An aluminium piston in a small air gripper must not rub on its cylinder. A ring round the piston keeps it clear.

- Cylinder: 12 mm, hard anodised and honed.
- Piston groove: floor 10 mm in diameter, 1.6 mm wide, between lands of 11.8 mm. The piston is one piece.
- Side load up to 67 N when one jaw of the gripper jams, otherwise close to nothing.
- Sliding at about 110 mm/s, greased, for millions of strokes at -10 to 80 °C.
- Sealing is done elsewhere; air may pass.
- 800 a year.

Acetal slides well on a hard anodised bore with little grease, and it is springy enough to be opened over a land. The worst load gives 67/(12 × 1.35) = 4.1 MPa, which is modest for it.

The outside is 11.95 mm, so the ring touches the cylinder 0.025 mm from centre, well before the lands would at 0.1 mm. Its bore of 10 mm sits on the groove's floor, and at 1.5 mm long it has 0.1 mm of end play.

A 1.2 mm split lets it spread over the 11.8 mm land and close again. The gap also takes up the ring's growth with heat. Outside and bore are turned in one chucking for an even wall, since any error there pushes the piston off centre. The split is milled afterwards. One outer edge is chamfered.

The part in build123d (millimetres):

```python
"""Guide ring. Split wear band that takes the piston's side load when only one jaw bears"""

from build123d import *

BREAK = 0.15
BORE_D = 12
GUIDE_BORE = 10
GUIDE_L = 1.5
GUIDE_PLAY = 0.05
GUIDE_SPLIT = 1.2
UPRIGHT = (Align.CENTER, Align.CENTER, Align.MIN)


def rim(part, radius, z):
    """The circular edge of this radius at this height."""
    return [e for e in part.edges().filter_by(GeomType.CIRCLE) if abs(e.radius - radius) < 1e-3 and abs(e.arc_center.Z - z) < 1e-3]


GUIDE_D = BORE_D - GUIDE_PLAY

with BuildPart() as ring:
    Cylinder(GUIDE_D / 2, GUIDE_L, align=UPRIGHT)
    chamfer(rim(ring, GUIDE_D / 2, GUIDE_L), BREAK)
    Hole(GUIDE_BORE / 2)
    Box(GUIDE_D, GUIDE_SPLIT, GUIDE_L, align=(Align.MIN, Align.CENTER, Align.MIN), mode=Mode.SUBTRACT)

result = ring.part
```
